- Two M3 x 16 countersunk screws hold the front of a hatch hinge to a thin plastic foredeck. This part gives them thread from below.
- Datum: the line where the level deck starts to fall, at the deck's outer face; forward and down are positive.
- The deck's underside is 4 mm down at the datum and curves away forward on a radius of 246 mm.
- Screws: on the hinge's centreline, 13.5 and 31.5 mm forward, upright. Their heads end 2 mm above the datum.
- A hatch rim fills the space from 1 mm behind the datum aft. Aerials lie 30 mm down.
- Load: 50 N on the hinge, up or down.
- Inside a closed hull, damp, -20 to +70 °C.
- Ten are needed a year.

The screws stand upright under a sloping skin, so the block needs a curved top and a level bottom. Printed in PA12 it gets both without a form or a second set-up, which suits ten pieces a year.

The top follows the 246 mm radius, so the glue film under the deck stays even. The bottom lies 14 mm below the deck's outer face. With the heads 2 mm above that face, 16 mm screws end flush with it.

In plan the block is 30 x 36 mm with 4 mm corners and runs from 4 to 40 mm forward, clear of the hatch rim. Its height falls from 10 to 6.7 mm. At the two screws it is 9.6 and 8 mm, ample for M3 inserts 4 mm long.

Two 4 mm holes go right through. The inserts are melted in from below, so a pull on the hinge draws them into the block and not out of it.

The part in build123d (millimetres):

```python
"""Hinge backing. Holds the inserts for a hinge's screws under the foredeck.

x = 0 is the hinge's centreline, forward is -y, and z runs up from the block's level bottom. The brief's datum lies at y = -220, z = 14."""

from math import cos, radians, sin
from build123d import *

DECK_Z = 168
SKIN = 4
NOSE_R, NOSE = 40, (-275, 121)
FORE_R, FORE_SLOPE = 250, 12
FORE_FLAT = (DECK_Z - NOSE[1] - NOSE_R * cos(radians(FORE_SLOPE)) - FORE_R * (1 - cos(radians(FORE_SLOPE)))) / sin(radians(FORE_SLOPE))
FORE_Y = NOSE[0] + (FORE_R - NOSE_R) * sin(radians(FORE_SLOPE)) + FORE_FLAT * cos(radians(FORE_SLOPE))
HINGE_Y = -195.5
LEAF_HOLES = [(-7.5, 17), (7.5, 17), (0, 38), (0, 56)]
BACKING_W, BACKING_Y, BACKING_Z = 30, (-260, -224), 154
INSERT_D = {3: 4, 4: 5}

with BuildPart() as backing:
    with BuildSketch():
        with Locations((0, sum(BACKING_Y) / 2)):
            RectangleRounded(BACKING_W, BACKING_Y[1] - BACKING_Y[0], 4)
    extrude(amount=DECK_Z - BACKING_Z)
    with BuildSketch(Plane.YZ):
        with Locations((FORE_Y, DECK_Z - FORE_R - BACKING_Z)):
            Circle(FORE_R - SKIN)
    extrude(amount=BACKING_W, both=True, mode=Mode.INTERSECT)
    with Locations(*[(x, HINGE_Y - y) for x, y in LEAF_HOLES[2:]]):
        Hole(INSERT_D[3] / 2)

result = backing.part
```
